Background: in a fuel analyser, a turntable spindle, its motor and a hot plate must form one unit that is built on the bench and then slid in. The deck joins them.

Requirements, from the spindle's axis in mm, x toward the right:
- It rests on four pillars with M5 threads at x -173 and 73, y ±63.
- The spindle housing has a 36 mm pilot and a flange on top, with M4 threads on a 35 square.
- Four posts at x ±53, y ±53, screwed with M4 from below, carry a 2 kg hot plate at up to 100 °C. They insulate it.
- A NEMA 17 motor stands on top, shaft down: pilot 22, M3 threads on a 31 square. Its belt sets it nominally at x -148.8, and has to be fitted and tensioned.
- A lid presses with 36 N on the hot plate, 62 from the axis.
- 50 a year.

The neighbours all bolt to one level, so a flat plate is enough: 5 mm 5052 aluminium, laser-cut in one pass, which also fixes the hole positions to one another.

It measures 270 × 150 mm, with each pillar 12 mm in from the edges. Hot plate and lid add up to about 56 N. As a beam over 246 mm, with the 36 mm hole taken off its width, the plate sags about 0.2 mm, which a belt drive doesn't notice.

The housing's pilot gets a 36.3 mm hole. The pillar holes are 5.3 mm, a close fit for M5, because they place the whole unit.

For belt tension the motor slides. Its four screw slots are 3.6 mm wide and the pilot's slot is 22.4 mm wide, all with 6 mm between end centres. That gives 3 mm either way, so the belt goes on slack and no tensioner is needed.

CAD program (build123d, mm):

```python
"""Deck; the origin is on the spindle's axis, at the plate's underside."""

from build123d import *

CLEAR = {3: 3.4, 4: 4.5, 5: 5.5, 6: 6.6}  # ISO 273 medium
CLOSE = {4: 4.3, 5: 5.3}  # ISO 273 fine, for the pillar screws
NEMA_HOLES = 31
NEMA_PILOT = 22
SIDES = (1, -1)
DECK_T = 5
DECK_X = (-185, 85)
DECK_W = 150
MOTOR_SLIDE = 6
PILLARS = [(x, s * (DECK_W / 2 - 12)) for x in (DECK_X[0] + 12, DECK_X[1] - 12) for s in SIDES]
INSULATORS = [(a * 53, b * 53) for a in SIDES for b in SIDES]
HOUSING_PILOT = 36
HOUSING_SCREWS = 35
MOTOR_X = -148.8
UP = (0, 0, 1)
BASE = (Align.CENTER, Align.CENTER, Align.MIN)
CUT = Mode.SUBTRACT


def square(side, x=0, y=0):
    return [(x + a * side / 2, y + b * side / 2) for a in SIDES for b in SIDES]


def rod(spots, way, d, length, mode=Mode.ADD):
    with Locations(*[Plane(p, z_dir=way) for p in spots]):
        Cylinder(d / 2, length, align=BASE, mode=mode)


def drill(spots, way, d, depth, point=False):
    """Holes from the spots along way; a blind one may end in the drill's 118 degree point."""
    rod(spots, way, d, depth, CUT)
    if point:
        with Locations(*[Plane(Vector(p) + Vector(way) * depth, z_dir=way) for p in spots]):
            Cone(d / 2, 0, 0.3 * d, align=BASE, mode=CUT)


def flat(spots, z=0):
    return [(x, y, z) for x, y in spots]


with BuildPart() as deck:
    with BuildSketch():
        with Locations((sum(DECK_X) / 2, 0)):
            RectangleRounded(DECK_X[1] - DECK_X[0], DECK_W, 8)
        with Locations(*square(NEMA_HOLES, MOTOR_X)):
            SlotCenterToCenter(MOTOR_SLIDE, 3.6, mode=CUT)  # the motor slides to tension the belt
        with Locations((MOTOR_X, 0)):
            SlotCenterToCenter(MOTOR_SLIDE, NEMA_PILOT + 0.4, mode=CUT)
    extrude(amount=DECK_T)
    drill([(0, 0, 0)], UP, HOUSING_PILOT + 0.3, DECK_T)
    drill(flat(PILLARS), UP, CLOSE[5], DECK_T)
    drill(flat(INSULATORS + square(HOUSING_SCREWS)), UP, CLEAR[4], DECK_T)

result = deck.part
```
